Both legs of a walking toy robot swing on a pair of identical cross axles through the pelvis. Design the axle. All distances are from the robot's centre plane, the same on both sides.

- Pelvis bores: 4.1 mm. The shorter pair ends at 14.5 mm and the longer at 17.3 mm.
- Leg hubs, with 4.1 or 4.2 mm bores, fill the space out to 38.5 mm. They must turn freely and must not slide off.
- A moving link passes the axle's end at 41.2 mm.
- Worst load on the front axle, per side, when a leg is held: 64 N from the drive at 22.5 mm and 53 N from the knee at 37 mm, both the same way; across them, 12 N of weight at 41 mm. They act through a long hub.
- The legs arrive complete and slide on from outside; they should also come off again.
- Two per robot, 40,000 a year.

The legs slide on from both ends, so the axle cannot have a head. I make it a plain 4 mm pin, 81 mm long, with a groove near each end for a bought E-clip.

Bending is worst where the pin leaves the pelvis at 17.3 mm: 64 x 5.2 + 53 x 19.7 = 1,380 N mm from the held leg and 280 N mm of weight across it, together about 220 MPa. Low-carbon heading wire should take that without hardening. One through axle also spares the pelvis two separate press-fitted studs.

The grooves begin at 38.7 mm, which leaves 0.2 mm between hub and clip. They are 3.2 mm in diameter and 0.65 mm wide. They lie outside the hubs, so they do not weaken the loaded part. The ends stop at 40.5 mm, 0.7 mm short of the passing link, and have 0.3 mm chamfers to start the hubs. The wire is cut and chamfered on the header, the grooves are rolled, and zinc plating keeps rust off.

CAD program (FreeCAD, mm):

```python
"""Hip axle."""

import FreeCAD as App
import Part
from FreeCAD import Vector

AXLE = 4.0
AXLE_HALF, CLIP_X, CLIP_GROOVE, CLIP_W = 40.5, 38.7, 3.2, 0.65


def pair(solid):
    return [solid, solid.mirror(Vector(0, 0, 0), Vector(1, 0, 0))]


def rod(d, a, b):
    """A cylinder of diameter d on the x axis, from x = a to x = b."""
    return Part.makeCylinder(d / 2, b - a, Vector(a, 0, 0), Vector(1, 0, 0))


SHAFT_CHAMFER = 0.3


def clip_groove(d, start):
    """A cutter for the groove of a DIN 6799 E-clip."""
    return rod(2 * d, start, start + CLIP_W).cut(rod(d, start - 1, start + 2))


part = rod(AXLE, -AXLE_HALF, AXLE_HALF)
part = part.makeChamfer(SHAFT_CHAMFER, [e for e in part.Edges if isinstance(e.Curve, Part.Circle)])
for groove in pair(clip_groove(CLIP_GROOVE, CLIP_X)):
    part = part.cut(groove)

result = part
Part.show(result)
```
